A torch bracket on a welding carriage tilts about a horizontal shank and is locked by one M5 screw from above. Between screw and shank sit two insulating bushes of a brittle laminate, which the screw must not touch. This part lies around the bushes and passes the clamping force to them.

The block that holds it has a 17 mm reamed bore, with a seat 17 mm long between two counterbores. The bushes are 12.98 mm outside and enter from both ends, 8.4 mm each; their collars rest on the counterbores' floors and must not be held off them. The M5 screw meets your part 1 mm from mid-length, with a flat tip of 3.8 mm. Users will tighten it to as much as 5 N m, about 5 kN. When it is slack, the torch must tilt freely.

600 a year; hot, dusty surroundings.

The screw's tip sets the material. Five kilonewtons on a 3.8 mm tip is 440 MPa, and more where the flat first meets the curve. Mild steel would dent and then bind in its bore, so I use 42CrMo4, bought quenched and tempered to about 30 HRC.

The part is a turned ring, 16.98 mm outside and 13 mm inside. Its 2 mm wall spreads the force along the bushes, so they don't feel a point load.

A closed ring would resist being squeezed. A slit 1 mm wide runs through one wall over the full length, and lets the bore close on the bushes and spring open again. It is fitted with the slit to the side, a quarter turn from the screw, so the tip meets solid metal; only friction keeps it there while the screw is slack.

The length is 16.8 mm, 0.1 mm short of the seat at each end, so the collars rest on the block and not on the sleeve.

The part in CadQuery (millimetres):

```python
"""Tilt sleeve."""

import cadquery as cq

LEAD_IN = 0.3

SWIVEL_T = 20
TILT_SLEEVE_D = 17
TILT_SLEEVE_BORE = 13
TILT_SLIT = 1
SHIM_T = 1
COLLAR_T = 1.5
BRACKET_GAP = 1
COLLAR_SEATS = (SHIM_T + COLLAR_T, COLLAR_T - BRACKET_GAP)  # their depths, inboard and outboard
TILT_SLEEVE_L = SWIVEL_T - sum(COLLAR_SEATS) - 0.2

sleeve = (
    cq.Workplane("XY")
    .circle((TILT_SLEEVE_D - 0.02) / 2)
    .circle(TILT_SLEEVE_BORE / 2)
    .extrude(TILT_SLEEVE_L)
    .faces("|Z")
    .edges()
    .chamfer(LEAD_IN)
)
slit = cq.Workplane("XY").box(TILT_SLEEVE_D, TILT_SLIT, TILT_SLEEVE_L, centered=(False, True, False))

result = sleeve.cut(slit)
```
